A finger moves this lever to work a carburetor's choke. It swings on a cast 7 mm post, 15.5 mm long, that ends in a 5 mm spigot, 3.5 mm long, with a 7 mm washer screwed on top. The choke's crank turns 22.8 mm from the post; its 4.6 mm pin, on an 8 mm radius, must swing 35° to each side of the line between the two axes. Round the post stands a cast quadrant of 15 to 18 mm radius, with four notches in its rim, 10.5° apart, 1.3 mm deep and with 45° flanks. Its ends serve as stops. Seen from the washer, its rim runs from 32 to 84° clockwise of the line from the post to the crank's axis, with the notches at 45.7 to 77.2°. It rises 6.7 mm past the post's shoulder, and the crank's pin 9 mm. The grip must lie at least 40 mm from the post and travel no more than 30 mm. It may be pushed with 50 N at a stop, at -20 to 50 °C. 200,000 a year.

Swinging the pin through 70° turns the lever 31.5°. A 44 mm handle then moves its end 24 mm, inside the 30 allowed.

One acetal moulding does every job: it slides well on the post, and it is springy enough to form the detent. A 4.9 mm slot drives the pin. A curved finger, 2.5 mm thick, clicks into the notches and rests there unbent, so it can't creep. Lifting out bends it 1 mm, about 3 × 2.5 × 1 / (2 × 16²) = 1.5 % strain or 41 MPa, and more at the root's corner. Acetal yields at 65 at room temperature, so this place needs a life test.

The arm and a separate spoke meet the quadrant's ends. With 50 N at the grip the stop takes about 126 N, and the spoke reaches 43 MPa. At 50 °C acetal yields at about 50, so the spoke then has only some 15 % in hand. A long sleeve keeps the lever square on its post, and ribs give the finger hold.

The model, in FreeCAD:

```python
"""Choke lever. The handle points along x. Ribbed grip, hub with two ribs along its sleeve, stop spoke, and the slotted arm with its spring finger.

The origin lies on the post's axis, 1.3 mm above the post's shoulder, and z runs down to the post's foot: the washer is on the -z side.
PIVOT, CHOKE, PIVOT_X and HANDLE_X are places on the carburetor.
"""

import FreeCAD as App
import Part
from FreeCAD import Vector
from math import asin, atan2, cos, degrees, dist, radians, sin, sqrt, tan


def polar(r, angle, about=(0, 0)):
    return about[0] + r * cos(radians(angle)), about[1] + r * sin(radians(angle))


def bearing(a, b):
    return degrees(atan2(b[1] - a[1], b[0] - a[0]))


UP, DOWN = Vector(0, 0, 1), Vector(0, 0, -1)
DRAFT = 1
CHOKE = (8, 2)
CHOKE_TRAVEL = 70
CRANK_R = 8
CRANK_PIN_D = 4.6
PIVOT, PIVOT_D, PIVOT_X, HANDLE_X, HANDLE_ANGLE, HANDLE_LENGTH = (17, 23), 7, -28, -29.3, 156, 44
HANDLE_OVER, HANDLE_UNDER, ARM_EDGES, ARM_T, COLLAR_T, PIVOT_TIP = 2, 1.5, (-4, 5), 5.4, 8.5, 5
CRANK_ANGLE = bearing(CHOKE, PIVOT) - CHOKE_TRAVEL / 2
CRANK_PIN = polar(CRANK_R, CRANK_ANGLE, CHOKE)
SLOT_ANGLE = bearing(PIVOT, CRANK_PIN)
QUADRANT_R = (15, 18)
NOTCH_DEPTH = 1.3
NOTCH_SLOPE = 45
SPOKE_ANGLE = 17
SPOKE_EDGE = 4.5
FINGER_R, FINGER_T, NOSE_ANGLE, NOSE_R = 19.7, 2.5, -36, 0.7  # the finger rests unbent in each notch, so the acetal can't creep


def boss(at, along, r, length, draft=DRAFT):
    """A drafted round of radius r at its tip, that widens along its length."""
    return Part.makeCone(r, r + length * tan(radians(draft)), length, Vector(*at), along)


def turn(part, angle):
    """Turn a part about the pivot."""
    return part.rotated(Vector(0, 0, 0), UP, angle)


def outline(start, *steps, z=0):
    """A closed wire at height z. A step of one point is a line, a step of two points is an arc."""
    edges = []
    at = Vector(*start, z)
    for step in (*steps, [start]):
        points = [at] + [Vector(*point, z) for point in step]
        if (points[-1] - at).Length > 1e-6:
            curve = Part.Arc if len(points) == 3 else Part.LineSegment
            edges.append(curve(*points).toShape())
        at = points[-1]
    return Part.Wire(edges)


def rounded(corners, r, z=0):
    """A closed wire with rounds of radius r. Each corner is the centre of its round and the two angles it spans."""
    steps = []
    for x, y, a, b in corners:
        steps.append([polar(r, a, (x, y))])
        steps.append([polar(r, (a + b) / 2, (x, y)), polar(r, b, (x, y))])
    return outline(steps[0][0], *steps[1:], z=z)


def drafted(corners, r, length, draft):
    """A rounded bar from z = 0 up, that narrows along its length."""
    tip = rounded(corners, r - length * tan(radians(draft)), length)
    return Part.makeLoft([rounded(corners, r), tip], True, True)


hub, seat, under, over, slot = 5.5, PIVOT_X - HANDLE_X, HANDLE_UNDER, HANDLE_OVER, SLOT_ANGLE - HANDLE_ANGLE
near, far = dist(PIVOT, CHOKE) - CRANK_R - 0.4, dist(PIVOT, CRANK_PIN) + 0.4
nose, nose_at = NOSE_ANGLE - SLOT_ANGLE, QUADRANT_R[1] - NOTCH_DEPTH + NOSE_R / cos(radians(NOTCH_SLOPE))

# The hollow of the grip, an arc about a point beside the handle
hollow_r, hollow_start, hollow_end = 20, (33.5, 5.9), (HANDLE_LENGTH - 1, 3.3)
hollow_mid = ((hollow_start[0] + hollow_end[0]) / 2, (hollow_start[1] + hollow_end[1]) / 2)
hollow_about = polar(
    sqrt(hollow_r**2 - (dist(hollow_start, hollow_end) / 2) ** 2),
    bearing(hollow_start, hollow_end) + 90,
    hollow_mid,
)


def hollow(t):
    """The point at fraction t of the hollow."""
    a, b = bearing(hollow_about, hollow_start), bearing(hollow_about, hollow_end)
    return polar(hollow_r, a + t * (b - a), hollow_about)


def flip(point):
    """The same point on the other side of the handle."""
    return point[0], -point[1]


# Handle, with the round of the hub at its root
root = polar(hub, 90 + 2 * bearing((0, hub), (29.5, 3.9)))
handle_outline = outline(
    flip(root),
    [(-hub, 0), root],
    [(29.5, 3.9)],
    [(32, 5.8)],
    [hollow_start],
    [hollow(0.5), hollow_end],
    [(HANDLE_LENGTH - 0.3, 2.9)],
    [(HANDLE_LENGTH, 1)],
    [(HANDLE_LENGTH, -1)],
    [(HANDLE_LENGTH - 0.3, -2.9)],
    [flip(hollow_end)],
    [flip(hollow(0.5)), flip(hollow_start)],
    [(32, -5.8)],
    [(29.5, -3.9)],
    z=-over,
)
handle = Part.Face(handle_outline).extrude(Vector(0, 0, over + under))
corners = [
    e
    for e in handle.Edges
    if e.BoundBox.ZLength > 1 and e.CenterOfMass.x > 1 and abs(e.CenterOfMass.y) > 2
]
handle = handle.makeFillet(1, corners)
handle = handle.makeFillet(0.7, [e for e in handle.Edges if e.BoundBox.ZLength < 0.1])

# The seam of each rib is turned into the grip
ribs = []
for x, y in [hollow(k / 11) for k in range(11)]:
    for side in (1, -1):
        at = Vector(x, side * (y - 0.08), 0.4 - over)
        rib = Part.makeCylinder(0.33, over + under - 0.8, at)
        ribs.append(rib.rotated(at, UP, -90 * side))

spoke_outline = outline(
    (0, -SPOKE_EDGE),
    [(FINGER_R, -SPOKE_EDGE)],
    [(FINGER_R, 2.5 - SPOKE_EDGE)],
    [(0, hub - 0.1)],
    z=-over,
)
spoke = Part.Face(spoke_outline).extrude(Vector(0, 0, over + under))
spoke = spoke.makeFillet(
    0.8,
    [e for e in spoke.Edges if e.BoundBox.ZLength > 1 and e.CenterOfMass.x > FINGER_R - 0.1],
)

# Arm and spring finger, drawn along x
inner, outer = FINGER_R - FINGER_T / 2, FINGER_R + FINGER_T / 2
low, high = ARM_EDGES
corner_r, crook_r = 3.8, 0.4
corner = (sqrt((outer - corner_r) ** 2 - (low + corner_r) ** 2), low + corner_r)
crook = (sqrt((inner - crook_r) ** 2 - (high + crook_r) ** 2), high + crook_r)
corner_angle, crook_angle = bearing((0, 0), corner), bearing((0, 0), crook)
finger_end, nose_end = polar(FINGER_R, nose), polar(nose_at, nose)
fork = outline(
    (0, low),
    [(corner[0], low)],
    [polar(corner_r, (corner_angle - 90) / 2, corner), polar(outer, corner_angle)],
    [polar(outer, (corner_angle + nose) / 2), polar(outer, nose)],
    [
        polar(FINGER_T / 2, nose + 70, finger_end),
        polar(FINGER_T / 2, nose + 180 - degrees(asin(2 * NOSE_R / FINGER_T)), finger_end),
    ],
    [polar(NOSE_R, nose + 90, nose_end)],
    [polar(NOSE_R, nose + 180, nose_end), polar(NOSE_R, nose - 90, nose_end)],
    [polar(inner, nose - degrees(asin(NOSE_R / inner)))],
    [polar(inner, (nose + crook_angle) / 2), polar(inner, crook_angle)],
    [polar(crook_r, (crook_angle - 90) / 2, crook), (crook[0], high)],
    [(0, high)],
)
fork_tip = fork.makeOffset2D(-ARM_T * tan(radians(DRAFT)), 2).translated(Vector(0, 0, -ARM_T))
arm = Part.makeLoft([fork, fork_tip], True, True)

collar = boss((0, 0, -COLLAR_T), UP, hub - 0.2, COLLAR_T - over)
collar = collar.makeFillet(0.5, [e for e in collar.Edges if e.CenterOfMass.z < 0.01 - COLLAR_T])

crank_slot = drafted([(near, 0, 90, 270), (far, 0, -90, 90)], (CRANK_PIN_D + 0.3) / 2, ARM_T, 0.6)
crank_slot = crank_slot.translated(Vector(0, 0, -ARM_T))

sleeve = Part.makeCone(hub - 0.25 + 11.5 * tan(radians(DRAFT)), hub - 0.25, 11.5)

p = handle.fuse(ribs)
p = p.fuse(turn(spoke, SPOKE_ANGLE - HANDLE_ANGLE))
p = p.fuse(turn(arm, slot))
p = p.fuse(collar)
p = p.cut(turn(crank_slot, slot))
p = p.cut(turn(boss((8, sum(ARM_EDGES) / 2, -over), DOWN, 2.2, ARM_T), slot))
p = p.cut(boss((0, 0, -over), DOWN, 3.8, COLLAR_T))
p = p.fuse(sleeve)

for angle, width in ((0, 5.6), (-105, 5)):
    x, y = 3.2 / 2 - 0.8, width / 2 - 0.8
    section = [(6 + x, y, 0, 90), (6 - x, y, 90, 180), (6 - x, -y, 180, 270), (6 + x, -y, 270, 360)]
    p = p.fuse(turn(drafted(section, 0.8, 13.5, DRAFT), angle))
    p = p.fuse(turn(Part.Face(rounded(section, 0.8)).extrude(Vector(0, 0, -over)), angle))

p = p.cut(boss((0, 0, seat), UP, PIVOT_D / 2, 11.6 - seat, 0.6))
p = p.cut(Part.makeCylinder(PIVOT_TIP / 2 + 0.25, 10, Vector(0, 0, -5)))
for x in (9, 20.5, 32):
    p = p.cut(Part.makeCylinder(1.6, 0.3, Vector(x, 0, under - 0.15)))

result = p.removeSplitter()
Part.show(result)
```
